- Two of these, 60 mm apart, guide the slider that sweeps a model glider's wings. The slider travels 12.4 mm.
- Datum: the top of the frame's spine, on its centreline; y across, z up.
- The slider has two rails, each 3 mm wide and 2.5 mm thick, centred at y = ±5. Their undersides are at z = 4.
- The spine is 4 mm thick. At each guide it has a notch in both sides, 1.6 mm long, which leaves 3.5 mm between them.
- A wing passes overhead at z = 8.5. Beside the guides its frame hangs lower, and comes in to 9.7 mm from the centreline. The link from slider to wing, at z = 2 to 3.5, comes in to 8.9 mm.
- The drive pulls with up to 45 N, 8.75 mm off centre and 13 mm below the middle of the rails. The guides must keep the slider straight and stop it lifting.
- Four a year, dry and indoors.

The off-centre pull gives 45 N x 8.75 mm / 60 mm = 6.6 N sideways at each guide, and the low pull 45 N x 13 mm / 60 mm = 10 N up or down. Sideways, on a rail's 2.5 mm edge and a sheet of 1.5 mm that is 1.8 MPa, so thin phenolic laminate is enough. It also fits the notches.

Each rail runs in a closed window of 3.2 x 2.7 mm, with 0.1 mm of play all round, which holds it down as well as sideways. Closed windows mean that the guides are threaded onto the rails before the slider is lowered onto the spine.

Below, two legs 3.5 mm deep straddle the spine in its notches, 3.6 mm apart, and are glued. Above the windows 1.5 mm of sheet is left. The top is then at z = 8.1, 0.4 mm under the wing. The guide is 17 mm wide, which leaves 1.2 mm beside it to the wing's frame and only 0.4 mm to the link, so it can't be made wider. The laser cuts the whole shape.

The part in build123d (millimetres):

```python
"""Rail guide, drawn flat: x runs across, y up and z along the slider's travel. Its legs stand in notches of the frame's spine, on which its origin lies."""

from build123d import *

STARBOARD, PORT = 1, -1
PLATE = 2.5  # white acrylic of the airplane
LAMINATE = 1.5
SLIDER_LAMINATE = 2.5
BAR_LAMINATE = 3
SLOT_PLAY = 0.1
DECK_TOP = 40
DECK_UNDER = DECK_TOP - PLATE
WING_TOP = DECK_UNDER - 0.5  # the wing roots swing under the deck
WING_UNDER = WING_TOP - PLATE
FRAME_BAR_W = 3.5
RAIL_HALF = 5
RAIL_W = 3
GUIDE_W = 17
GUIDE_LEG = 3.5
BUSH_FLANGE = 4
SPAR_UNDER = WING_UNDER - LAMINATE
BAR_UNDER = SPAR_UNDER - BAR_LAMINATE  # the slider's underside too
FRAME_TOP = BAR_UNDER - BUSH_FLANGE

rail_z = BAR_UNDER - FRAME_TOP + SLIDER_LAMINATE / 2
window = (RAIL_W + 2 * SLOT_PLAY, SLIDER_LAMINATE + 2 * SLOT_PLAY)
with BuildPart() as part:
    with BuildSketch():
        with Locations((0, -GUIDE_LEG)):
            RectangleRounded(GUIDE_W, GUIDE_LEG + rail_z + window[1] / 2 + LAMINATE, 1, align=(Align.CENTER, Align.MIN))
            Rectangle(FRAME_BAR_W + SLOT_PLAY, GUIDE_LEG, align=(Align.CENTER, Align.MIN), mode=Mode.SUBTRACT)
        with Locations(*[(side * RAIL_HALF, rail_z) for side in (PORT, STARBOARD)]):
            Rectangle(*window, mode=Mode.SUBTRACT)
    extrude(amount=LAMINATE / 2, both=True)

result = part.part
```
